While a car charges, this bolt holds the plug in its socket. Datum: socket axis, y up, z forward; the bolt moves in y at x 0, z 9; mm.

- Socket wall: a 4.2 bore from y 18.8 to 21.3, then an O-ring, 4 × 1.5. Free, the bolt stays out of the well (y above 18.8); locked, it enters by 6 to 7.
- Pinion: module 0.8, 17 teeth, 20°, axis at (10.6, 38.3), from z 8.2 to 13.2. It moves the bolt by 7, with up to 28 N.
- Guide: a flat carrier at z 6 behind, a rib at z 12 in front, a side wall at x −3.2. Stops at y 26.3 and 51.3.
- Microswitch: plunger at y 44.8, pressed to x −3 when free, let out to −1.5 when locked.
- A hand must be able to free the bolt from behind the carrier, which is 2.5 thick.

A pull on the cable puts 300 N across the tip. Rainwater reaches it. 20,000 a year.

Pin, rack, switch ramp and hand lever in one small piece would take many cuts from bar. Metal injection moulding forms them together, and 17-4PH gives strength in the wet.

The pin is 4 across. Locked, it stands 6.6 in the well. With 300 N at the middle of that, the moment is 1,000 N mm and the stress 160 MPa; even at the very tip it is about 320 MPa. The tip is chamfered 0.6 to open the O-ring and find the plug.

Behind it is a block 7.6 wide over its teeth and 5.6 thick, 0.2 clear of carrier and rib. Its right side has seven rack teeth, enough for the 7 stroke, with backlash so that moulded teeth do not bind.

The upper left corner is a ramp, 2 deep over 3.4. It reaches the plunger after about 3 of the 7 stroke, so the switch does not report a bolt that has hardly moved.

A lever 3.4 × 3 reaches 10.5 behind the carrier for a finger.

The model, in build123d:

```python
"""Lock bolt, drawn in its free position: x and y from the socket's axis, z = 0 on the pin's axis, which is z 9 in the brief."""

from math import pi, radians, tan
from build123d import *

DRAFT = 1
FINE_DRAFT = 0.6
BOLT_D = 4
BOLT_W = 6
BOLT_T = 5.6
BOLT_TIP, BOLT_Y = 19.2, (33.3, 51.3)
RELEASE, RELEASE_L = (-1.4, 44, 2, 47), 16  # a lever on the bolt frees the plug by hand
MODULE = 0.8
TEETH = 17
BACKLASH = 0.16
PITCH_R, RACK_X = MODULE * TEETH / 2, 3.8
PINION_AT = (RACK_X + PITCH_R, 38.3)
RAMP = (2, 3.4)  # depth, length
BASE = (Align.CENTER, Align.CENTER, Align.MIN)


def oblong(x0, y0, x1, y1, corner=0):
    with BuildSketch() as plan:
        with Locations(((x0 + x1) / 2, (y0 + y1) / 2)):
            Rectangle(x1 - x0, y1 - y0)
        if corner:
            fillet(plan.vertices(), corner)
    return plan.face()


def drafted(face, z0, z1, draft=DRAFT):
    """The face at z0, drawn to z1 and narrowing on the way (widening with a negative draft)."""
    face = face if face.normal_at().Z > 0 else -face
    solid = Solid.extrude(face, (0, 0, abs(z1 - z0)))
    if draft:
        sides = [f for f in solid.faces() if abs(f.normal_at().Z) < 0.5]
        solid = solid.draft(sides, Plane.XY, draft)
    return Pos(0, 0, z0) * (solid if z1 > z0 else solid.mirror(Plane.XY))


def post(d, z0, z1, draft=DRAFT, mode=Mode.ADD):
    """A boss or a cored hole at each current place: d across at z0, narrowing toward z1."""
    with Locations(Location((0, 0, z0), (0 if z1 > z0 else 180, 0, 0))):
        if draft:
            Cone(d / 2, d / 2 - abs(z1 - z0) * tan(radians(draft)), abs(z1 - z0), align=BASE, mode=mode)
        else:
            Cylinder(d / 2, abs(z1 - z0), align=BASE, mode=mode)


pitch, lean = pi * MODULE, MODULE * tan(radians(20))
half, root, tip = pitch / 4 - BACKLASH / 4, RACK_X - 1.25 * MODULE, RACK_X + MODULE
teeth = [(x, PINION_AT[1] + (k + 0.5) * pitch + y) for k in range(-2, 5) for x, y in ((root, -half - 1.25 * lean), (tip, lean - half), (tip, half - lean), (root, half + 1.25 * lean))]
with BuildPart() as bolt:
    with BuildSketch():  # a rack, and a ramp that works the switch
        Polygon((-BOLT_W / 2, BOLT_Y[0]), (root, BOLT_Y[0]), *teeth, (root, BOLT_Y[1]), (RAMP[0] - BOLT_W / 2, BOLT_Y[1]), (-BOLT_W / 2, BOLT_Y[1] - RAMP[1]), align=None)
    extrude(amount=BOLT_T / 2, both=True)
    add(drafted(oblong(*RELEASE, 0.8), -BOLT_T / 2, -RELEASE_L, FINE_DRAFT))
    with Locations(Rot(-90, 0, 0)):
        post(BOLT_D, BOLT_TIP, BOLT_Y[0], 0)
    chamfer(bolt.edges().group_by(Axis.Y)[0], 0.6)

result = bolt.part
```
